Heights are from the underside of the pump's body, on the screw's axis.
- Function: turns a belt pulley's rotation into the 30 mm stroke of a syringe plunger.
- Nut: bronze, Tr10 x 3, 12 mm long, travelling between 10.5 and 52.6 mm.
- Lower bearing: 5 x 13 x 4, top face at 7 mm, inner ring 7.6 mm outside. It takes the thrust and is pressed on.
- Upper bearing: the same size, from 74.5 to 78.5 mm, pressed on.
- Pulley: bore 5 mm, from -13 to -1.5 mm, with an M3 set screw at -7.25. It is fitted last, from below.
- Loads: 200 N downward at worst, 15 N upward when refilling, 0.24 N m from the pulley.
- Greased, in a laboratory that handles dilute acids and bleach.
- Yearly need: 50.

Thrust and torque are small here: 200 N on the 6.5 mm thread root is 6 MPa, and 0.24 N m twists the 5 mm journal to about 13 MPa at its flat. Running true matters more. I turn the screw from stainless 303, which cuts cleanly and stands the air of the laboratory, and grind both bearing seats between centres to 5.003 mm for a light press.

Below its seat the pulley's end is 4.98 mm, so the lower bearing slips over it and only grips where it belongs. A flat 9 mm long takes the set screw.

Collars of 6.4 mm at both ends of the thread do two jobs. They are just under the thread's root, so the tool runs out into them, and they touch only the bearings' inner rings. The thread has 1 mm chamfers to start the nut.

The model, in build123d:

```python
"""Lead screw."""

import math
from build123d import *

Z = (0, 0, 1)
NZ = (0, 0, -1)
LEAD_IN = 0.3  # chamfer at the mouth of a seat
BODY_H = 81
DECK_T = 6
ROOF_Z = BODY_H - DECK_T
SHAFT_FLAT = 2
PULLEY_H = 11.5
BELT_Z = -7.25
SCREW_D, SCREW_LEAD, SCREW_ROOT_D, SCREW_ROOT_W, SCREW_ANGLE = 10, 3, 6.5, 0.96, 30
JOURNAL_D, COLLAR_D, COLLAR_L, JOURNAL_FLAT_L = 5, 6.4, 1, 9
BEARING_W = 4
BEARING_FLANGE_T = 1
GROUND_D, GROUND_L, PULLEY_END_D = 5.003, 4.5, 4.98  # the inner rings sit on k5; the lower one slips over the pulley's end
CLIP_T = 1
CLIP_GROOVE_W = 1.1
CLIP_Z = ROOF_Z + BEARING_W
PRELOAD_H = 0.6
CLIP_UNDERSIDE = CLIP_Z + CLIP_GROOVE_W - CLIP_T
SCREW_BOTTOM, SCREW_SEAT, SCREW_TOP = BELT_Z - PULLEY_H / 2, DECK_T + BEARING_FLANGE_T, CLIP_UNDERSIDE - PRELOAD_H
SCREW_SHOULDER = SCREW_TOP - BEARING_W


def facing(at, along, x=None):
    """A place whose z points along a direction."""
    return Location(Plane(origin=at, x_dir=x, z_dir=along))


def block(x0, x1, y0, y1, z0, z1, mode=Mode.ADD):
    with Locations(((x0 + x1) / 2, (y0 + y1) / 2, (z0 + z1) / 2)):
        Box(abs(x1 - x0), abs(y1 - y0), abs(z1 - z0), mode=mode)


def turn(profile, place=Location(), mode=Mode.ADD):
    """Revolves an outline of (diameter, z) about the z of a place."""
    with BuildSketch(Plane(place * Plane.XZ.location)) as half:
        Polygon(*[(d / 2, z) for d, z in profile], align=None)
    revolve(half.sketch, Axis(place.position, Plane(place).z_dir), mode=mode)


THREAD_FROM, THREAD_TO = SCREW_SEAT + COLLAR_L, ROOF_Z - COLLAR_L
THREAD_CHAMFER, CENTRE_DEEP = 1, 1.5
GROUND_FROM = SCREW_SEAT - GROUND_L


def lead_screw_outline(stock=0):
    """stock: what is left on the diameter of the bearings' seats for grinding."""
    seat = GROUND_D + stock
    return [(0, SCREW_BOTTOM), (PULLEY_END_D - 2 * LEAD_IN, SCREW_BOTTOM), (PULLEY_END_D, SCREW_BOTTOM + LEAD_IN), (PULLEY_END_D, GROUND_FROM), (seat, GROUND_FROM + LEAD_IN), (seat, SCREW_SEAT),
            (COLLAR_D, SCREW_SEAT), (COLLAR_D, THREAD_FROM), (SCREW_D - 2 * THREAD_CHAMFER, THREAD_FROM), (SCREW_D, THREAD_FROM + THREAD_CHAMFER), (SCREW_D, THREAD_TO - THREAD_CHAMFER),
            (SCREW_D - 2 * THREAD_CHAMFER, THREAD_TO), (COLLAR_D, THREAD_TO), (COLLAR_D, SCREW_SHOULDER), (seat, SCREW_SHOULDER), (seat, SCREW_TOP - LEAD_IN - stock / 2),
            (GROUND_D - 2 * LEAD_IN, SCREW_TOP), (0, SCREW_TOP)]


def thread_groove(root_d, root_w, open_d):
    """One turn of a trapezoidal groove, from its floor to where it is open."""
    root, crest = root_d / 2, open_d / 2
    mouth = root_w / 2 + abs(crest - root) * math.tan(math.radians(SCREW_ANGLE / 2))
    with BuildPart() as one_turn:
        with BuildLine() as path:
            Helix(SCREW_LEAD, SCREW_LEAD, root)
        with BuildSketch(Plane.XZ):
            Polygon((root, -root_w / 2), (crest, -mouth), (crest, mouth), (root, root_w / 2), align=None)
        sweep(path=path.line, is_frenet=True)
    return one_turn.part


groove = thread_groove(SCREW_ROOT_D, SCREW_ROOT_W, SCREW_D + 0.4)
with BuildPart() as screw:
    turn(lead_screw_outline())
    for z, way in ((SCREW_BOTTOM, Z), (SCREW_TOP, NZ)):  # centre holes, 60 degrees
        turn([(0, 0), (2 * CENTRE_DEEP * math.tan(math.radians(30)), 0), (0, CENTRE_DEEP)], facing((0, 0, z), way), Mode.SUBTRACT)
    for k in range(-1, round((THREAD_TO - THREAD_FROM) / SCREW_LEAD) + 1):
        add(Pos(0, 0, THREAD_FROM + k * SCREW_LEAD) * groove, mode=Mode.SUBTRACT)
    block(-JOURNAL_D, JOURNAL_D, -JOURNAL_D, -SHAFT_FLAT, SCREW_BOTTOM, SCREW_BOTTOM + JOURNAL_FLAT_L, Mode.SUBTRACT)  # for the pulley's set screw

result = screw.part
```
